This skirt closes the right flank of a small electric van between its wheels and folds down 90 degrees, so that a battery can roll out above it at 251 mm; 400 are needed a year, for sun, frost and hose-washing. Measured back from the front axle, out from the midline and up from the road, it meets the panel above along a seam at 481.5 mm height from 322 to 1,480 mm back, which then falls to the wheel arches at 443 mm; the arches have a 306 mm radius about points 8 and 1,810 mm back at 258 mm height, and a raised band 34 mm wide, 540 mm out at the rear and 544 to 546 mm at the front. Three hinge leaves, 532, 900 and 1,270 mm back, present flat faces 497 mm out from 224 to 266 mm height, about an axis 488 mm out and 232 mm up, and a straight catch rail lies behind the top edge, its face 507 mm out at 466 mm height.

A long, thin cover at 400 a year suits vacuum forming: 3 mm ASA over one raised tool, then a router for the outline. ASA stands up to sun. Everything has to release sideways, so the surface never turns back on itself, and the arch bands have bevelled rims.

A flat 3 mm sheet 1.3 m long would flap. I let the section wander instead: 519 mm out at the top edge, 484 mm at mid-height and 500 mm at the hem. That 35 mm of depth stiffens it lengthwise. Near the arches the hollow fades out, so the bands meet full skin.

Below 272 mm the wall stands upright, with its inside 497 mm out, and the three hinge leaves lie flat on it. The top edge stops at 478.5 mm, 3 mm short of the seam's other side. Its two upper corners are rounded at 27 mm, and the hem runs straight at 218 mm. The sheet weighs about 1 kg, so it is light to swing.

The part in CadQuery (millimetres):

```python
"""Battery hatch."""

import math
import cadquery as cq

WHEELBASE = 1810
TYRE_D = 516
AXLE_Z = TYRE_D / 2
SIDE_X = 530  # half width at the belt
HEM_Z = 218
WALL = 3
SEAM = 3
ARCH_R, LIP_W, LIP_H, LIP_X, FLARE_W = 306, 34, 3, 540, 95
ARCHES = ((8, 1.5), (WHEELBASE, 0))  # middle of each arch, and how far its lip toes in
SKIRT_TOP = 480


def sin(degrees):
    return math.sin(math.radians(degrees))


def cos(degrees):
    return math.cos(math.radians(degrees))


def tan(degrees):
    return math.tan(math.radians(degrees))


def ease(a, b, v):
    """0 at a, 1 at b, level at both."""
    t = min(max((v - a) / (b - a), 0), 1)
    return t * t * (3 - 2 * t)


def side_x(z):
    return SIDE_X - 30 * ease(620, 275, z)


def skin(y, z):
    """A point of the right side of the body, with its arch flares and the skirt's scoop."""
    x = side_x(z)
    x -= 20 * ease(490, 355, z) * ease(272, 355, z) * ease(250, 520, y) * ease(1560, 1250, y)
    for middle, toe in ARCHES:
        r = math.hypot(y - middle, max(z - AXLE_Z, 0))
        flare = ease(ARCH_R + LIP_W + FLARE_W, ARCH_R + LIP_W, r)
        x += flare * (LIP_X - LIP_H + (y - middle - 100) * tan(toe) - x)
    return cq.Vector(-x, y, z)


def below_skin(y, z, depth):
    """The point that lies depth below the outside."""
    p = skin(y, z)
    normal = (skin(y - 0.1, z) - p).cross(skin(y, z + 0.02) - p).normalized()
    return p - normal * depth


def smoothed(row):
    """The row of points, lightly smoothed, without the two at each end."""
    return [
        (c * 30 + (b + d) * 4 - (a + e)) * (1 / 36)
        for a, b, c, d, e in zip(row, row[1:], row[2:], row[3:], row[4:])
    ]


def section(row, back=200):
    """A closed section of the body: the row of points along the skin, and straight lines behind it."""
    first, last = row[0], row[-1]
    corners = [last, cq.Vector(back, last.y, last.z), cq.Vector(back, first.y, first.z), first]
    parameters = [k / (len(row) - 1) for k in range(len(row))]
    edges = [cq.Edge.makeSpline(row, parameters=parameters)]
    edges += [cq.Edge.makeLine(a, b) for a, b in zip(corners, corners[1:])]
    return cq.Wire.assembleEdges(edges)


def body(ys, zs, depth):
    """The body between those stations, depth below the outside."""
    rows = [smoothed([below_skin(y, z, depth) for y in ys]) for z in zs]
    columns = [smoothed(column) for column in zip(*rows)]
    rows = [list(row) for row in zip(*columns)]
    for k in (0, -1):  # the ends are flat
        rows[k] = [cq.Vector(p.x, p.y, rows[k][0].z) for p in rows[k]]
    return cq.Solid.makeLoft([section(row) for row in rows])


def arch_lip(which, depth):
    """The raised band round a wheel arch, as a flat disc with a bevelled rim."""
    middle, toe = ARCHES[which]
    r, rim = ARCH_R + LIP_W - depth * tan(15), ARCH_R + LIP_W + 12 - depth
    t = (15 - depth) * tan(15)  # from the corner to the ends of its rounding
    lip = (
        cq.Workplane("XZ")
        .moveTo(0, -depth)
        .lineTo(r - t, -depth)
        .tangentArcPoint((r + t * cos(30), -depth - t * sin(30)), relative=False)
        .lineTo(rim, -depth - (rim - r) * tan(30))
        .lineTo(rim, -depth - 12)
        .lineTo(0, -depth - 12)
        .close()
        .revolve(360, (0, 0, 0), (0, 1, 0))
    )
    place = cq.Plane(
        origin=(-LIP_X + 100 * tan(toe), middle, AXLE_Z),
        xDir=(0, 0, -1),
        normal=(-cos(toe), -sin(toe), 0),
    )
    return lip.val().moved(place.location)


SKIRT_GRID = (
    [200 + 1430 / 48 * k for k in range(-2, 51)],
    [175 + 17.5 * k for k in range(-4, 25)],
)
SKIRT_ANGLE, SKIRT_Y = 37, (322, 1480)


def behind(depth):
    """All that lies behind the skin and the arch lips, depth below the outside."""
    return body(*SKIRT_GRID, depth).fuse(arch_lip(0, depth), arch_lip(1, depth))


def on_arch(which, angle):
    return ARCHES[which][0] + ARCH_R * cos(angle), AXLE_Z + ARCH_R * sin(angle)


def skirt_outline():
    """The outline of the hatch, drawn through the side of the body."""
    hem, top = math.degrees(math.asin((HEM_Z - AXLE_Z) / ARCH_R)), SKIRT_TOP - SEAM / 2
    corner = SKIRT_ANGLE - 0.3
    middle = (corner + hem) / 2
    return (
        cq.Workplane("YZ")
        .moveTo(*on_arch(0, corner))
        .lineTo(SKIRT_Y[0], top)
        .lineTo(SKIRT_Y[1], top)
        .lineTo(*on_arch(1, 180 - corner))
        .threePointArc(on_arch(1, 180 - middle), on_arch(1, 180 - hem))
        .lineTo(*on_arch(0, hem))
        .threePointArc(on_arch(0, middle), on_arch(0, corner))
        .close()
        .extrude(-700)
        .edges("|X and >Z")
        .fillet(27)
    )


def make_battery_hatch():
    """A formed panel: the skin between its outside and inside surfaces, trimmed along the pull."""
    panel = skirt_outline().intersect(behind(0), clean=False).cut(behind(WALL), clean=False)
    return cq.Workplane(obj=max(panel.solids().vals(), key=lambda s: s.Volume()))


result = make_battery_hatch()
```
